- Upper half of a clamp round a gearmotor, 32 mm in diameter; two such clamps hold each motor.
- Datum: the motor's axis.
- The saddle below is 12 mm long and 47 mm wide, and ends 0.5 mm under the axis. It has M3 threads 19.8 mm to either side.
- A radio hangs 23 mm above the axis. A circuit board's edge lies 26.5 mm to one side.
- The robot may land on its back: the motor then pulls on each cap with 320 N.
- The motor must not turn in its clamps at 2.9 N m.
- Screws are driven from above, inside a crowded hull.
- Volume: 400 a year.

To grip, the cap must never bottom on the saddle. It starts 0.5 mm above the axis, which leaves a 1 mm gap to close on.

The section is milled from aluminium, 12 mm long and 47 mm wide like the saddle, with a 32 mm bore. The crown is 3 mm thick and ends 19 mm above the axis, 4 mm under the radio. The shoulders slope, which saves weight.

The M3 screws stand in 6.2 mm wells with seats 6.5 mm above the axis, so a straight key reaches them from above. The thinnest wall under load, between well and bore, is 1.9 mm; outside each well only a lip is left, 0.6 mm wide and 0.5 mm high, which bears nothing. A screw's 1 kN on 1.9 x 12 mm is 44 MPa in direct pull, and the 320 N of a landing stay well below the two screws' 2 kN.

The crown is stressed more, for it also bends. The screws pull 19.8 mm from the middle, and the crown's middle line has a radius of 17.5 mm. With the bore bearing evenly on the motor, 1 kN on this lever of 2.3 mm gives 2.3 N m, or 128 MPa on 12 x 3 x 3 / 6 = 18 mm³. The pull on 3 x 12 mm adds 28 MPa. These 156 MPa are safe in 6061-T6, which yields at about 275 MPa.

With about 1 kN in each screw and a friction of 0.15, one clamp holds 0.15 x 2,000 x 2 x 0.016 = 9.6 N m, three times what is asked.

The model, in FreeCAD:

```python
"""Motor cap."""

import FreeCAD as App
import Part
from FreeCAD import Vector

THREADS = {3: (0.5, 2.5, 3.4), 4: (0.7, 3.3, 4.5), 5: (0.8, 4.2, 5.5), 6: (1, 5, 6.6)}
M3_CLEAR = THREADS[3][2]
M3_WELL = 6.2
MOTOR_D = 32
SADDLE_L = 12
SADDLE_W = 47
CLAMP_HOLES = [(0, -19.8), (0, 19.8)]
CLAMP_GAP = 0.5
CAP_SEAT_Z = 6.5
CAP_TOP_Z = 19
CAP_TOP_Y = 9
CAP_RADIUS = 8
MOTOR_CAP = [(-SADDLE_W / 2, CLAMP_GAP), (SADDLE_W / 2, CLAMP_GAP), (SADDLE_W / 2, CAP_SEAT_Z), (CAP_TOP_Y, CAP_TOP_Z), (-CAP_TOP_Y, CAP_TOP_Z), (-SADDLE_W / 2, CAP_SEAT_Z)]


def holes(spots, d, start, end):
    return [Part.makeCylinder(d / 2, end - start, Vector(x, y, start)) for x, y in spots]


points = [Vector(-SADDLE_L / 2, y, z) for y, z in MOTOR_CAP]
profile = Part.Face(Part.makePolygon(points + points[:1]))
cap = profile.extrude(Vector(SADDLE_L, 0, 0))

top_corners = [Vector(0, y, CAP_TOP_Z) for y in (-CAP_TOP_Y, CAP_TOP_Y)]
cap = cap.makeFillet(
    CAP_RADIUS,
    [e for e in cap.Edges if any(e.CenterOfMass.distanceToPoint(p) < 1e-4 for p in top_corners)],
)

cap = cap.cut(Part.makeCylinder(MOTOR_D / 2, 2 * SADDLE_L, Vector(-SADDLE_L, 0, 0), Vector(1, 0, 0)))
for hole in holes(CLAMP_HOLES, M3_CLEAR, 0, CAP_TOP_Z):
    cap = cap.cut(hole)
for well in holes(CLAMP_HOLES, M3_WELL, CAP_SEAT_Z, CAP_TOP_Z):
    cap = cap.cut(well)

result = cap.removeSplitter()
Part.show(result)
```
